- Job: carries a 60 mm screw closure on the 90 mm neck of a solvent-waste canister. It stays on the canister while the closure is taken off.
- Below: canister neck, 90 outside, 84 core, pitch 6. Its rim seals on a loose soft gasket, 91.8 outside, 72 bore, 1.5 thick, which must stay in this part when it is unscrewed.
- Above, with the upper rim as datum: a nut with an S60 thread (60 outside, 54 core, pitch 6) from 1.5 to 17 below the rim. Its lower edge, 69 across, ends 18.5 below and must stay at least 1 clear.
- A PTFE spigot of 45.5 diameter reaches 9.5 down inside. Its foot, 49.5 outside, seals on the rim with 450 N.
- Turned by hand, up to 5 N m.
- Vapour and drips of water, alcohols, acetonitrile and dilute acid, 0 to 80 °C.
- Room: a 125 mm circle.
- 2,000 a year.

Two large threads and two sealing faces have to run true to each other, in a material that solvents leave alone. PTFE does that, and because it cannot be melt-moulded it is turned from a billet.

The socket has 12 mm of thread, two turns, at 90.5 mm for 0.5 of play. Above it a relief leads to a groove 92 across and 2 wide, which keeps the gasket in. The roof is 5 mm thick, and 4 mm of wall remains outside the groove at the flats.

The neck stands 21.5 high, so the nut's edge stays 3 clear. Its 46 mm bore takes the spigot with 0.5 of play. With a 0.5 chamfer, the foot bears from 47 to 49.5: 450 N / 190 mm² = 2.4 MPa, low enough to limit creep. A relief of 53.4 under the thread leaves 3.7 of wall.

The outside is an octagon, 100 across flats, milled for grip: 5 N m needs about 50 N at each side.

The model, in build123d:

```python
"""Adapter, with heights from its lower face: the upper rim, the brief's datum, is at RIM_TOP, 45.5."""

from build123d import *

S90 = (90.5, 6)
S60, S60_CORE = (60, 6), 54  # the adapter's neck, and the nut
ADAPTER_AF, ADAPTER_H, ADAPTER_CORNER, ADAPTER_CHAMFER = 100, 24, 4, 4.5
ADAPTER_FACE_D = 99
ADAPTER_D = ADAPTER_FACE_D + 2 * ADAPTER_CHAMFER
SOCKET_H, SOCKET_RELIEF_D, SOCKET_RELIEF_W = 19, 90.7, 6.5
NECK_H, NECK_BORE, NECK_RELIEF_D, NECK_RELIEF_W, LEAD_IN = 21.5, 46, 53.4, 4.6, 1.5
GASKET_GROOVE_D, GASKET_GROOVE_W = 92, 2
EDGE = 0.5
RIM_TOP = ADAPTER_H + NECK_H


def section(*points):
    """Half a section about z, from (diameter, height) corners."""
    with BuildSketch(Plane.XZ) as sketch:
        Polygon(*[(d / 2, z) for d, z in points], align=None)
    return sketch.sketch


def turned(*points):
    with BuildPart() as body:
        revolve(section(*points), Axis.Z)
    return body.part


def ring_edges(body, *circles):
    """The circular edges at these (diameter, height) places."""
    return [e for e in body.edges().filter_by(GeomType.CIRCLE) for d, z in circles if abs(2 * e.radius - d) + abs(e.arc_center.Z - z) < 0.01]


with BuildPart() as adapter:
    with BuildSketch() as octagon:
        RegularPolygon(ADAPTER_AF / 2, 8, major_radius=False)
        fillet(octagon.vertices(), ADAPTER_CORNER)
    extrude(amount=ADAPTER_H)
    add(turned((0, 0), (ADAPTER_FACE_D, 0), (ADAPTER_D, ADAPTER_CHAMFER), (ADAPTER_D, ADAPTER_H - ADAPTER_CHAMFER),
               (ADAPTER_FACE_D, ADAPTER_H), (0, ADAPTER_H)), mode=Mode.INTERSECT)
    # S60 neck
    add(turned((0, ADAPTER_H), (NECK_RELIEF_D, ADAPTER_H), (NECK_RELIEF_D, ADAPTER_H + NECK_RELIEF_W), (S60[0], ADAPTER_H + NECK_RELIEF_W),
               (S60[0], RIM_TOP - LEAD_IN), (S60_CORE, RIM_TOP), (0, RIM_TOP)))
    # S90 socket, the gasket's groove and the bore
    add(turned((0, 0), (S90[0] + 2 * EDGE, 0), (S90[0], EDGE), (S90[0], SOCKET_H - SOCKET_RELIEF_W), (SOCKET_RELIEF_D, SOCKET_H - SOCKET_RELIEF_W),
               (SOCKET_RELIEF_D, SOCKET_H - GASKET_GROOVE_W), (GASKET_GROOVE_D, SOCKET_H - GASKET_GROOVE_W), (GASKET_GROOVE_D, SOCKET_H),
               (NECK_BORE, SOCKET_H), (NECK_BORE, RIM_TOP), (0, RIM_TOP)), mode=Mode.SUBTRACT)
    chamfer(ring_edges(adapter, (NECK_BORE, SOCKET_H), (NECK_BORE, RIM_TOP)), EDGE)

result = adapter.part
```
